- Carries both wings of a toy robot on its spine. Datum: the upper spine screw.
- Spine: a strip 10 mm wide, behind the part, with M4 screws at 0 and 14 mm below the datum. A 9 mm wide tie bolts to the front face at the datum.
- Wings: one M4 pivot screw each, 20 mm to either side and 3 mm above the datum. A nut on each face of the part, 7 mm across flats, locks the screw to it; these nuts are tightened to 0.5 N m.
- Each wing slips at 0.08 N m, and a child may turn both the same way at once.
- Painted, at the back of the torso.
- Yearly need: 50,000.

All faces are parallel, so the plate stays flat: 0.8 mm DC01, pierced and blanked in one stroke of a compound die, tumbled until no burr is left that could cut a child, then painted.

A bar 50 mm long and 14 mm deep carries the wing screws. It ends 5 mm beyond them, enough for the locking nuts. The middle hole is 3 mm lower than the wing holes, to meet the spine.

On one spine screw the bar would swing when a child turns the wings. A lug, 10 mm wide like the spine and with a round end, therefore runs down to the second screw. Both wings together give 0.16 N m, which the two screws hold with 0.16 / 0.014 = 11 N each. The lug joins the bar in 2.5 mm radii, and the bar's corners have the same. Two more holes, 10 mm from the middle, are spare.

CAD program (build123d, mm):

```python
"""Back plate."""

from math import asin, atan2, cos, hypot, radians, sin
from build123d import *

pitch, long_pitch = 10, 13
hole_d = 4.2
wide = 10
sheet = 0.8
bend_r, k_factor = sheet, 0.38
link_slot = 1
plate_r = 2.5
back_drop, back_margin, back_low = 3, 5.5, 8.5


def allowance(angle, radius=bend_r, k=k_factor):
    return radians(abs(angle)) * (radius + k * sheet)


def fold_axis(y, angle):
    side = 1 if y > 0 else -1
    return Axis((0, y - side * allowance(angle) / 2, sheet + bend_r if angle > 0 else -bend_r), (side * angle, 0, 0))


def facet(folds, y):
    """Where the part of the blank at y lies after folding."""
    place = Location()
    for at, angle in sorted(folds, key=lambda fold: abs(fold[0])):
        if y / at > 1:
            side, centre = (1 if at > 0 else -1), Pos(fold_axis(at, angle).position)
            place *= centre * Rot(side * angle, 0, 0) * centre.inverse() * Pos(0, -side * allowance(angle))
    return place


def outline(*corners):
    """A face whose edge runs anticlockwise round arcs (x, y, radius); a negative radius is an inside corner."""
    runs = []
    for (x0, y0, r0), (x1, y1, r1) in zip(corners, corners[1:] + corners[:1]):
        way = atan2(y1 - y0, x1 - x0) - asin((r1 - r0) / hypot(x1 - x0, y1 - y0))
        runs.append(((x0 + r0 * sin(way), y0 - r0 * cos(way)), (x1 + r1 * sin(way), y1 - r1 * cos(way)), (cos(way), sin(way))))
    with BuildSketch() as face:
        with BuildLine():
            for (start, end, way), following in zip(runs, runs[1:] + runs[:1]):
                Line(start, end)
                TangentArc(end, following[0], tangent=way)
        make_face()
    return face.sketch


def blank_back_plate():
    """A bar that carries the wings, with a lug for a second screw in the spine.
    Y runs up from midway between the wing holes, 3 mm above the upper spine screw."""
    x, top, low, lug = 2.5 * pitch - plate_r, back_margin - plate_r, plate_r - back_low, -back_drop - link_slot - long_pitch
    with BuildSketch() as blank:
        add(outline((x, low, plate_r), (x, top, plate_r), (-x, top, plate_r), (-x, low, plate_r), (-wide / 2 - plate_r, -back_low - plate_r, -plate_r),
                    (0, lug, wide / 2), (wide / 2 + plate_r, -back_low - plate_r, -plate_r)))
        with Locations([(n * pitch, 0 if n else -back_drop) for n in range(-2, 3)] + [(0, lug)]):
            Circle(hole_d / 2, mode=Mode.SUBTRACT)
    return blank.sketch


blank = blank_back_plate()
folds = ()

box = blank.bounding_box()
ends = sorted([box.min.Y - 1, box.max.Y + 1, *(y + side * allowance(angle) / 2 for y, angle in folds for side in (-1, 1))])
with BuildPart() as part:
    for start, end in zip(ends[::2], ends[1::2]):
        with BuildSketch(Plane(facet(folds, (start + end) / 2))):
            add(blank)
            with Locations((box.center().X, (start + end) / 2)):
                Rectangle(box.size.X + 2, end - start, mode=Mode.INTERSECT)
        extrude(amount=sheet)
    for y, angle in folds:
        axis, before = fold_axis(y, angle), facet(folds, 0.99 * y)
        line = blank.face().intersect(Edge.make_line((box.min.X - 1, y), (box.max.X + 1, y))).edges()[0]
        with BuildSketch(Plane(before * Pos(line.center().X, axis.position.Y, sheet / 2) * Rot(90, 0, 0))):
            Rectangle(line.length, sheet)
        revolve(axis=Axis((before * Pos(axis.position)).position, axis.direction), revolution_arc=abs(angle))

result = part.part
```
